- Job: the inner and larger half of the free wheel that returns a robot's track.
- Datum: the wheel's inner end, z outward from the robot.
- Axle: a fixed brass sleeve, 5.8 mm across, runs right through. Its 8 mm flange stands at z = -0.15 and takes inward thrust.
- Track: its knuckles must roll at a radius just under 23 mm. The first row of guide horns begins at z = 11.5; the track's inner edge is at z = 0.55.
- Outer half: an ABS disc that meets this piece at z = 25, with an 8 mm spigot 4 mm long; cemented.
- Load: 28 N from the track at motor stall. The wheel turns at up to 350 rpm, without lubrication.
- Quantity: 8,000 a year.

The guide horns run in a groove between two rims. Splitting the wheel there lets each half leave a simple mould, and this half carries the long hub. It is ABS, which cements well.

The rim is 45.8 mm across, so the knuckles roll at 22.9 mm. It spans z = 1 to 11, which leaves the horns 0.5 mm. The rim and web are about 1.8 mm thick to cool evenly.

The bore touches the sleeve only on a 6 mm land at the inner end, 5 mm long with its lead-in, with 0.2 mm of play. Beyond it the bore opens to 6.6 mm and can have draft without spoiling the bearing. If this land took the whole 28 N, the pressure would be 28 / (5.8 x 4.7), about 1 MPa.

The boss is 8.2 mm across and leaves a wall of about 1 mm round the land. The 10.2 mm hub ends in a socket 4.2 mm deep, so the spigot never bottoms before the faces meet. A ring rib and three small bosses mark the inner face.

The part in build123d (millimetres):

```python
"""Idler wheel."""

import math
from build123d import *

LEAD = 0.3  # lead-in chamfers
DRAFT, SEAT_DRAFT = math.tan(math.radians(1)), math.tan(math.radians(0.6))
WALL, ROOT_R = 1.8, 0.6
MOULD_FIT = 0.2
GLUE_GAP = 0.15
IDLER_D = 45.8
IDLER_BORE, IDLER_LAND, IDLER_RELIEF_D = 6, 5, 6.6  # it runs on a plain land in each half, one under each rim
WIDE_RIM = (1, 11)
LEDGE_R, LEDGE_Z, IDLER_WEB_Z = 17.5, 2.4, 4.4
IDLER_BOSS_D, IDLER_HUB_D = 8.2, 10.2  # wide enough to leave a wall round the sleeve
RING_RIB_R, RING_RIB_W, RING_RIB_H = 7.6, 1, 0.8
PIP_R, PIP_D, PIP_HOLE, PIP_H = 8.8, 3.8, 1.6, 1.3
IDLER_SEAM_Z, IDLER_SPIGOT_D, IDLER_SPIGOT_L = 25, 8, 4  # the halves are cemented on a spigot
DOWN = (Align.CENTER, Align.CENTER, Align.MAX)


def section(*points):
    """Half of a round piece, from (radius, z) corners; a third size rounds that corner."""
    with BuildSketch(Plane.XZ) as half:
        Polygon(*[p[:2] for p in points], align=None)
        for r, z, rounding in (p for p in points if len(p) == 3):
            fillet(half.vertices().sort_by_distance((r, z, 0))[0], rounding)
    return half.sketch


rim, bore, web_back = IDLER_D / 2, IDLER_BORE / 2, IDLER_WEB_Z + WALL
lean, hub = DRAFT * (WIDE_RIM[1] - WIDE_RIM[0]), IDLER_HUB_D / 2
relief, socket, floor = IDLER_RELIEF_D / 2, (IDLER_SPIGOT_D + GLUE_GAP) / 2, IDLER_SEAM_Z - IDLER_SPIGOT_L - MOULD_FIT
with BuildPart() as wheel:
    revolve(section(
        (bore + LEAD, 0), (IDLER_BOSS_D / 2 - lean / 2, 0), (IDLER_BOSS_D / 2, IDLER_WEB_Z, ROOT_R), (LEDGE_R - WALL, IDLER_WEB_Z), (LEDGE_R, LEDGE_Z), (rim - WALL - LEAD, LEDGE_Z, ROOT_R), (rim - WALL, WIDE_RIM[0]),
        (rim - LEAD, WIDE_RIM[0]), (rim, WIDE_RIM[0] + LEAD), (rim, LEDGE_Z), (rim - SEAT_DRAFT * (WIDE_RIM[1] - LEDGE_Z), WIDE_RIM[1] - LEAD), (rim - LEAD - lean, WIDE_RIM[1]), (rim - WALL + lean, WIDE_RIM[1]), (rim - WALL, LEDGE_Z + WALL, ROOT_R),
        (LEDGE_R + WALL / 2, LEDGE_Z + WALL), (LEDGE_R - WALL / 2, web_back), (hub + SEAT_DRAFT * (IDLER_SEAM_Z - web_back), web_back, ROOT_R), (hub, IDLER_SEAM_Z),
        (socket + LEAD, IDLER_SEAM_Z), (socket, IDLER_SEAM_Z - LEAD), (socket - DRAFT * IDLER_SPIGOT_L, floor), (relief + DRAFT * (floor - IDLER_LAND), floor),
        (relief, IDLER_LAND + LEAD), (bore, IDLER_LAND), (bore, LEAD)), Axis.Z)
    with BuildSketch(Plane.XY.offset(IDLER_WEB_Z)):
        Circle(RING_RIB_R + RING_RIB_W / 2)
        Circle(RING_RIB_R - RING_RIB_W / 2, mode=Mode.SUBTRACT)
    extrude(amount=-RING_RIB_H)
    with Locations((0, 0, IDLER_WEB_Z)):
        with PolarLocations(PIP_R, 3):
            Cylinder(PIP_D / 2, PIP_H, align=DOWN)
            Cylinder(PIP_HOLE / 2, PIP_H, align=DOWN, mode=Mode.SUBTRACT)

result = wheel.part
```
